The spindle of a hand drill carries torque from a pinion to the chuck and pushes the bit forward. Distances are ahead of the crank wheel's axis. An 8 mm ball centred at 16.9 mm takes its thrust. Frame bores of 9.5 mm support it up to 24.5 mm and from 42.5 to 71.5 mm. Between them is the pinion, bored 9.5 mm and held by a 3 mm cross pin at 28.5 mm. The chuck has a 3/8-24 UNF thread 12 mm long, whose rear end travels from 78.5 to 89.5 mm. A loose pusher bears on the spindle at 101.5 mm, centred by a stub 5 mm in diameter and 4 mm long that points back. Expect 1.5 N m, 200 N of thrust, and 21 N m of bending at the chuck if the user wrenches the handle sideways. Make 30,000 a year, for greased running in a damp shed.

C45, turned from quenched and tempered bar, suits a part that needs a hard end and a tough thread. The tail is induction-hardened for the ball, and the thread is left at the bar's own hardness.

The journal is 9.45 mm, 0.05 mm under its bores, without a step. The whole spindle is 82.5 mm long. A 90° cone in the tail, 7.1 mm wide at its mouth, centres the ball. The 3 mm cross hole is 9.5 mm from the tail; 1.5 N m puts about 160 N on each side of its pin.

The last 26.5 mm is threaded, so the chuck's 12 mm thread stays fully on it when drawn back. A 5.2 mm socket, 5 mm deep with a wider mouth, takes the pusher's stub and leaves the end face to bear.

Sideways bending is the weak case, and it decides the bar's condition: 21 N m on the 8.2 mm thread root gives about 390 MPa. Normalised C45 yields at 340 MPa or so, and its thread could keep a slight bend. Quenched and tempered, C45 yields at 490 MPa or more at this size, which leaves about a quarter in hand.

CAD program (CadQuery, mm):

```python
"""Spindle. From the tail, which bears on the ball, at z = 0 to the threaded tip.

Negative stations are ahead of the crank wheel's axis.
Turned from quenched and tempered C45 bar, for the thread's sake; only the tail is induction-hardened.
"""

from math import radians, sin, tan
import cadquery as cq

running = 0.05  # off the shaft, in a reamed bore
edge = 0.4  # chamfer on turned and headed edges
boss_bore = 9.5  # of the frame and the pinion
pin_d = 3
module = 1.5
wheel_teeth = 56
pinion_pin_at = 13.5  # from the pinion's back
wheel_pitch_r = module * wheel_teeth / 2
bore_end = 9.5  # of the frame's blind bore, ahead of the wheel's axis
ball_d, spindle_tail = 8, -19  # the ball sits in a 90 degree cone in the spindle's tail
thrust_pad_t = 4
thrust_face_d = 7.5
spindle_d = 9.525
thread_end = -75
jaw_tip = -120.5
jaw_length = 16
pusher_t = 3
socket_d, socket_depth, socket_mouth = 5.2, 5, 6.2
jaw_heel = jaw_tip + jaw_length
spindle_tip = jaw_heel + pusher_t
point_slope = tan(radians(31))  # of the floor that a 118 degree drill leaves
thrust_floor = (boss_bore - thrust_face_d) / 2 * point_slope - bore_end
ball_x = thrust_floor - thrust_pad_t - ball_d / 2
ball_seat_d = ball_d / sin(radians(45)) - 2 * (ball_x - spindle_tail)
spindle_length = spindle_tail - spindle_tip
spindle_pin_at = spindle_tail + wheel_pitch_r - pinion_pin_at


def drill_point(d):
    """Height of a 118 degree drill's point."""
    return d / 2 * point_slope


shaft_r = (boss_bore - running) / 2
thread_r = spindle_d / 2
thread_start = spindle_tail - thread_end

spindle = (
    cq.Workplane("XZ")
    .polyline(
        [
            (0, ball_seat_d / 2),
            (ball_seat_d / 2, 0),
            (shaft_r - edge, 0),
            (shaft_r, edge),
            (shaft_r, thread_start),
            (thread_r, thread_start),
            (thread_r, spindle_length - 2 * edge),
            (thread_r - 2 * edge, spindle_length),
            (socket_mouth / 2, spindle_length),
            (socket_d / 2, spindle_length - (socket_mouth - socket_d) / 2),
            (socket_d / 2, spindle_length - socket_depth),
            (0, spindle_length - socket_depth - drill_point(socket_d)),
        ]
    )
    .close()
    .revolve(360, (0, 0, 0), (0, 1, 0))
)
pin_hole = (
    cq.Workplane("YZ")
    .center(0, spindle_pin_at)
    .circle(pin_d / 2)
    .extrude(spindle_d, both=True)
)

result = spindle.cut(pin_hole)
```
